- Keeps a rubber track's drive lugs from wandering sideways off a toothed sprocket; one sits on each face.
- Sprocket: toothed body 32 mm wide, hub 54 mm in diameter standing 4 mm proud of each face, six M8 threads on a 36 mm radius.
- Track: its inside runs at 65 mm radius. The lugs are 30 mm wide and reach in to 52 mm radius.
- A fixed bearing housing ends 10 mm from the sprocket's inner face. Flange and screw heads (4.4 mm high) must fit in that gap.
- Side load: 1.1 kN when the robot turns on the spot, shared by three or four lugs.
- Mud, grit and water.
- 800 a year.

The part has to overlap the lugs without touching the belt. An outside diameter of 126 mm gives a radius of 63: 2 mm under the belt and 11 mm over the lugs' tips.

The 10 mm gap to the housing limits the thickness. A plate of 3 mm leaves 10 − 3 − 4.4 = 2.6 mm beyond the screw heads. S355 suits it: a lug with a third of the load, 370 N, acts about 14 mm outside the screw heads. Over a 40 mm width that bends the plate with 370 × 14 / 60 = 86 MPa.

A flat disc needs only laser cutting, and no left or right version. The 54.4 mm bore slips over the hub and centres the disc roughly. Six 9 mm holes take the screws, so a worn flange can be changed without a new sprocket. A powder coat protects it until the lugs rub it bare.

CAD program (CadQuery, mm):

```python
"""Sprocket flange."""

import cadquery as cq

CLEAR = {3: 3.4, 4: 4.5, 5: 5.5, 6: 6.6, 8: 9, 10: 11}  # ISO 273 medium
SPROCKET_HUB = (54, 40)
SPROCKET_FLANGE = (126, 3)

result = (
    cq.Workplane("XY")
    .circle(SPROCKET_FLANGE[0] / 2)
    .circle((SPROCKET_HUB[0] + 0.4) / 2)
    .polarArray(36, 30, 360, 6)
    .circle(CLEAR[8] / 2)
    .extrude(SPROCKET_FLANGE[1])
)
```
